- Joins a drone's leg to its landing skid.
- Datum: the point where the two axes cross. The leg leans 4° from square, along the skid.
- Skid: 20 mm tube running through, with an M4 cross bolt at the datum. It joins two legs, 236 mm apart, each with its own tee.
- Leg: 25 × 1.5 mm tube, ending 14 mm from the datum, with an M4 cross bolt 26 mm above its end. Above this part's socket it runs about 900 mm up to the hub's leg head, which holds its top stiffly. Halfway up it is tied to the rack, which hangs on the legs and sways with them. Both bolts lie square to the plane of the tubes.
- The ground is 18 mm from the skid's axis. Foam sleeves on the skid start 72 mm from the datum and run 215 mm outward.
- Worst landing, 3 g on one skid: 1,000 N along the leg, 365 N sideways, and about 530 N of drag along the skid.
- Wet, stony ground. 400 a year, one shape for all four corners.

Two sockets that cross 4° off square would need angled set-ups on a mill. Printed in PA12 powder, the angle costs nothing, and 400 a year don't have to repay a mould.

The bores are 20.3 and 25.3 mm, 0.3 mm over the tubes. The skid's sleeve is 28 mm across and 64 mm long, with walls of 3.85 mm, and stays 4 mm off the ground. The leg's socket is 36 mm across and 46 mm deep, with walls of 5.35 mm.

The leg stands on the socket's floor, so the bolt is spared the landing: 1,000 N on the tube's 111 mm² end is 9 MPa. Drag tries to rock the leg along the skid. Gussets 12 mm thick widen the joint there from 36 to 60 mm. The skid shares the drag between its two legs, 265 N each. A leg is held at both ends and bends in an S, so the drag acts 450 + 46 mm from the socket's floor: 265 N × 0.496 m is 131 N·m. A landing on one foam sleeve, whose middle is 180 mm from the datum, bends the skid with 1,000 N × 0.18 m = 180 N·m, and about a quarter of that, 45 N·m, goes into the leg. Together they make 176 N·m, or 23 MPa on the joint's section modulus of 7,700 mm³. Printed PA12 breaks at about 48 MPa, twice that. Gussets 6 mm thick would give only 4,900 mm³ and 36 MPa, which leaves too little for the sharp corner at the socket's floor. Flat-ended bosses seat the bolts. The joint still needs a drop test.

CAD program (build123d, mm):

```python
"""Skid tee. The skid runs along y, the leg leans toward -y."""

from build123d import *

CLEAR = {3: 3.4, 4: 4.5, 5: 5.5, 6: 6.6}
LEAD_IN = 0.5
LEG_SPREAD = 4
LEG_D = 25
SKID_D = 20
PRINT_PLAY = 0.3
LEG_START = 14
LEG_BOLT = 26
LEG_TEE = 36
SKID_TEE = 28
TEE_L = 64
FOOT_SOCKET = 46
GUSSET_T = 12
UP, DOWN = (Align.CENTER, Align.CENTER, Align.MIN), (Align.CENTER, Align.CENTER, Align.MAX)
X = Vector(1, 0, 0)
Y = Vector(0, 1, 0)


def facing(point, normal):
    """A place on a face, with z along its outward normal."""
    return Plane(origin=point, z_dir=normal).location


def bore(d, deep, chamfer=0.0):
    """A hole down from each current place, with a lead-in."""
    Cylinder(d / 2, deep, align=DOWN, mode=Mode.SUBTRACT)
    if chamfer:
        Cone(d / 2, d / 2 + chamfer, chamfer, align=DOWN, mode=Mode.SUBTRACT)


def corner(sketch, x, y):
    return sketch.vertices().sort_by_distance((x, y, 0))[0]


def outline(points):
    """A polygon; a third number rounds that corner."""
    area = sum(a[0] * b[1] - a[1] * b[0] for a, b in zip(points, [*points[1:], points[0]]))
    with BuildSketch() as s:
        Polygon(*[p[:2] for p in (points if area > 0 else points[::-1])], align=None)
        for p in points:
            if len(p) > 2 and p[2]:
                fillet(corner(s, *p[:2]), p[2])
    return s.sketch


def both_sides(half):
    return [*half, *[(-p[0], *p[1:]) for p in half[::-1] if p[0]]]


def bolt_boss(place, across):
    with Locations(place):
        Cylinder(6, across + 1)


leg = Rot(LEG_SPREAD, 0, 0)
bolts = [(facing((0, 0, 0), X), SKID_TEE), (leg * facing((0, 0, LEG_START + LEG_BOLT), X), LEG_TEE)]
with BuildPart() as p:
    with Locations(facing((0, 0, 0), Y)):
        Cylinder(SKID_TEE / 2, TEE_L)
    with Locations(leg):
        Cone(SKID_TEE / 2 - 2, LEG_TEE / 2, LEG_START, align=UP)
    with Locations(leg * Pos(0, 0, LEG_START)):
        Cylinder(LEG_TEE / 2, FOOT_SOCKET, align=UP)
    gussets = outline(both_sides([(TEE_L / 2 - 2, 6), (TEE_L / 2 - 2, SKID_TEE / 2 + 2), (LEG_TEE / 2 - 2, LEG_START + FOOT_SOCKET - 2)]))
    extrude(leg * (Plane.YZ * gussets), amount=GUSSET_T / 2, both=True)  # take the drag of a running landing
    for place, across in bolts:
        bolt_boss(place, across)
    with Locations(facing((0, TEE_L / 2, 0), Y)):
        bore(SKID_D + PRINT_PLAY, TEE_L, LEAD_IN)
    with Locations(leg * Pos(0, 0, LEG_START + FOOT_SOCKET)):
        bore(LEG_D + PRINT_PLAY, FOOT_SOCKET, LEAD_IN)
    with Locations([place for place, _ in bolts]):
        Cylinder(CLEAR[4] / 2, 40, mode=Mode.SUBTRACT)

result = p.part
```
